A contact blade in a rotary switch has to turn with the shaft and yet be insulated from it. This part joins the two. Datum: shaft axis and front face of the fixed stator.

The stator is 2.9 mm thick; its bore is a circle of teeth at 5.7 mm radius. The shaft is 6.32 mm with two flats 4.75 mm across, and the part must slide on it, as the contacts set its place. Allow 0.25 mm of float in the stator, but no escape from it.

The blade is a flat ring, 0.4 mm thick, from 5.1 to 7 mm radius, lying on the front. Two prongs, 1.2 × 0.4 mm, pass rearward through the part at 4.2 mm from the axis, on opposite sides, each 0.85 mm to one side of its centre line. That line is 15° from the normal of the shaft's flats. The prongs' ends are spread behind.

Travel is 213°, at 28 V. Annual quantity 20,000.

The blade closes the front of the stator, so only the back needs a catch. A hub of 5.5 mm radius runs in the teeth with 0.2 mm of clearance. Behind the stator it carries a rim of 6.5 mm radius, which overlaps the teeth by 0.8 mm. The part goes in from behind, and the blade then locks it in.

Lengths add up directly: 2.9 mm of stator, 0.25 mm of float and 0.8 mm of rim make 3.95 mm.

It is moulded in glass-filled PBT, which insulates and gives key hole, slots and rim in one shot. The key hole has 0.05 mm a side on the flats, so the rotor slides to where the contacts hold it.

Two slots, 1.4 × 0.7 mm, take the prongs, offset as they are. They are wider than the prongs, so the blade drops in, and short enough for the spread ends to catch on both sides.

The model, in OpenSCAD:

```openscad
// Front rotor.

$fn = 96;

SHAFT_D = 6.32;
FLATS = 4.75;
ROTOR_PLAY = 0.05;
WHITE_T = 2.9;
ROTOR_R = 5.5;
FLOAT = 0.25;
RIM_R = 6.5;
RIM_T = 0.8;
SLOT_R = 4.25;
SLOT_L = 1.4;
SLOT_W = 0.7;
PRONG_ANGLE = 60;
PRONG_OFFSET = 0.85;  // the front blade's two long prongs lie side by side in the flat
THICK_WEB = WHITE_T + FLOAT + RIM_T;
TAB = 255;
eps = 0.01;

module key_hole(play, depth) {
    translate([0, 0, -eps])
        linear_extrude(depth + 2 * eps)
            intersection() {
                circle(r = SHAFT_D / 2 + play);
                square([FLATS + 2 * play, 2 * SHAFT_D], center = true);
            }
}

module rim() {
    translate([0, 0, WHITE_T + FLOAT])
        cylinder(r = RIM_R, h = RIM_T);
}

module slots() {
    rotate(TAB - PRONG_ANGLE)
        for (p = [[SLOT_R, -PRONG_OFFSET], [-SLOT_R, PRONG_OFFSET]])
            translate([p[0], p[1], -eps])
                linear_extrude(THICK_WEB + 2 * eps)
                    square([SLOT_W, SLOT_L], center = true);
}

module rotor() {
    difference() {
        union() {
            cylinder(r = ROTOR_R, h = THICK_WEB);
            rim();
        }
        key_hole(ROTOR_PLAY, THICK_WEB);
        slots();
    }
}

rotor();
```
